This is the body of an electric cylinder with 150 mm of stroke. It joins the drive end to the rod's end cap and guides the piston between them.

- Both neighbours are 60 mm square, 240 mm apart, with 49.95 mm spigots 3 mm long.
- Each is held by four M6 screws on a 48 mm square, reaching up to 16 mm into the body.
- A plastic guide ring, 49.82 mm across and 14.8 mm long, slides inside at 250 mm/s.
- A breather plug, M10 × 1, sits 110 mm from the drive end, on the middle of a face.
- Buyers may later add slim magnetic switches along the body, on any of three faces.
- At the end stop the body is pulled with 12 kN.
- Indoors, up to 40 °C; 360 a year, with money for one simple tool.

At 360 a year the cylinder uses 86 m of section, enough to pay for an extrusion die and save milling each body from solid. The die forms the 60 mm square, a 49 mm core, four pilot holes for the M6 threads and two sensor slots on each of three faces. 6063-T6 suits so detailed a section.

An extruded bore is not true enough for the guide ring, so it is fine-bored to 50 mm, half from each end. That keeps the tool short and makes both spigot seats. The ends are milled square, and the M6 holes tapped 18 mm deep for screws that reach 16. The breather's thread goes through the wall between two slots. The guide ring slides across this hole, and a sharp edge in the bore would shave the plastic, so the hole is countersunk from inside, 0.3 mm wide at its narrowest, before the tube is anodised.

The metal left at the ends is about 1,350 mm², so 12 kN gives only 9 MPa. The tube is then anodised.

CAD program (CadQuery, mm):

```python
"""Tube."""

import cadquery as cq

TUBE_L = 240
TUBE_W = 60
TUBE_R = 5
TUBE_BORE = 50
TIE_SQUARE, TIE_THREAD_L = 48, 18
TIES = [(x * TIE_SQUARE / 2, y * TIE_SQUARE / 2) for x in (-1, 1) for y in (-1, 1)]
SLOT_AT, SLOT_MOUTH, SLOT_W, SLOT_LIP, SLOT_DEPTH = 12, 3.5, 5, 1.5, 4.5
FLUTE_AT, FLUTE_R, FLUTE_DEPTH = 19.5, 2, 1.4
PORT_D = 10
PORT_Z = 110
PORT_BREAK = 0.3  # at the port's edge in the bore, which the guide ring crosses
METRIC = {4: (0.7, 4.5, 7.5, 7, 3), 5: (0.8, 5.5, 9.5, 8.5, 4), 6: (1, 6.6, 10.5, 10, 5), 8: (1.25, 9, 15, 13, 5)}
LEAD_IN = 0.5


def tube_section():
    """Sensor slots on three faces, two flutes on all four, and four screw ports."""
    section = (
        cq.Workplane("XY")
        .rect(TUBE_W, TUBE_W)
        .extrude(TUBE_L)
        .edges("|Z")
        .fillet(TUBE_R)
    )
    mouths = (
        cq.Workplane("XY")
        .pushPoints([(TUBE_W / 2, -SLOT_AT), (TUBE_W / 2, SLOT_AT)])
        .rect(2 * SLOT_DEPTH, SLOT_MOUTH)
        .extrude(TUBE_L)
    )
    slot_x = TUBE_W / 2 - (SLOT_LIP + SLOT_DEPTH) / 2
    slots = (
        cq.Workplane("XY")
        .pushPoints([(slot_x, -SLOT_AT), (slot_x, SLOT_AT)])
        .rect(SLOT_DEPTH - SLOT_LIP, SLOT_W)
        .extrude(TUBE_L)
        .edges("|Z")
        .fillet(0.5)
    )
    for angle in (-90, 0, 90):
        for tool in (mouths, slots):
            section = section.cut(tool.rotate((0, 0, 0), (0, 0, 1), angle))

    flute_x = TUBE_W / 2 + FLUTE_R - FLUTE_DEPTH
    flutes = (
        cq.Workplane("XY")
        .pushPoints([(flute_x, -FLUTE_AT), (flute_x, FLUTE_AT)])
        .circle(FLUTE_R)
        .extrude(TUBE_L)
    )
    for angle in (0, 90, 180, 270):
        section = section.cut(flutes.rotate((0, 0, 0), (0, 0, 1), angle))

    screw_ports = cq.Workplane("XY").pushPoints(TIES).circle((6 - METRIC[6][0]) / 2).extrude(TUBE_L)
    return section.cut(screw_ports)


tube = (
    tube_section()
    .cut(cq.Workplane("XY").circle(TUBE_BORE / 2).extrude(TUBE_L))
    .faces("<Z or >Z")
    .edges("%CIRCLE")
    .edges(cq.selectors.RadiusNthSelector(-1))
    .chamfer(LEAD_IN)
)
for end in ("<Z", ">Z"):
    tube = tube.faces(end).workplane(origin=(0, 0, 0)).pushPoints(TIES).hole(6, TIE_THREAD_L)

# countersunk from inside, deep enough for the bore's curve
sink_y = -TUBE_BORE / 2 - PORT_BREAK
port = (
    cq.Workplane("XY", origin=(0, 0, PORT_Z))
    .polyline([
        (0, -TUBE_W / 2),
        (PORT_D / 2, -TUBE_W / 2),
        (PORT_D / 2, sink_y),
        (PORT_D / 2 + 2, sink_y + 2),
        (0, sink_y + 2),
    ])
    .close()
    .revolve(360, (0, 0), (0, 1))
)

result = tube.cut(port)
```
